In a robot joint's brake, a pin catches a spoked steel star on the motor shaft. The star must slip at 1.9 N m, so that a stop at full speed doesn't shock the gear. One friction washer lies on each side of it.

- The washer turns with the shaft: 24 mm in diameter, with two flats 22 mm apart.
- A disc spring, 34 mm outside, presses the stack with 330 N against a 25 mm shoulder.
- The star is hardened steel, 2 mm thick. The brake pin comes in to 19.6 mm from the axis.
- Slip must be steady and must not score the star.
- Dry, enclosed, warm from the motor.
- Six per robot, so 600 a year.

Steel on steel would score, so the washer is hard phosphor bronze. With two faces at a mean radius of about 14.5 mm, slipping at 1.9 N m under 330 N needs a friction of 1.9 / (2 x 330 x 0.0145) = 0.2, which is plausible for bronze on steel; the slip torque has to be tested.

The outside is 34 mm, the same as the spring, and stays 2.6 mm inside the pin's reach. The hole follows the shaft: 24.1 mm round and 22.2 mm across its flats. Each washer passes half the torque, 0.95 N m. That puts about 100 N on one corner of each flat, which the hard strip bears.

Strip 0.8 mm thick is enough, because the 2 mm star lies flat against it. The outline is cut by laser, with no tool to pay for. Tumbling then takes off the burr, which would otherwise hold the washer off the star and change the slip torque as it wore down.

CAD program (FreeCAD, mm):

```python
"""Large clutch washer."""

import FreeCAD as App
import Part
from FreeCAD import Vector

CLUTCH_WASHER_T = 0.8

bearing = (25, 37, 7)
disc = (34, 0.6, 0.9, 1.5)  # 330 N: the star slips at 1.9 N m, or 190 at the output
shaft_end = bearing[0] - 1


def shaft_flat(shaft_end):
    """How far the two flats that drive the clutch washers lie from the axis."""
    return shaft_end / 2 - 1


flat = shaft_flat(shaft_end) + 0.1
hole = Part.makeCylinder(shaft_end / 2 + 0.05, CLUTCH_WASHER_T)
hole = hole.common(Part.makeBox(2 * flat, disc[0], CLUTCH_WASHER_T, Vector(-flat, -disc[0] / 2, 0)))
washer = Part.makeCylinder(disc[0] / 2, CLUTCH_WASHER_T).cut(hole)

result = washer
Part.show(result)
```
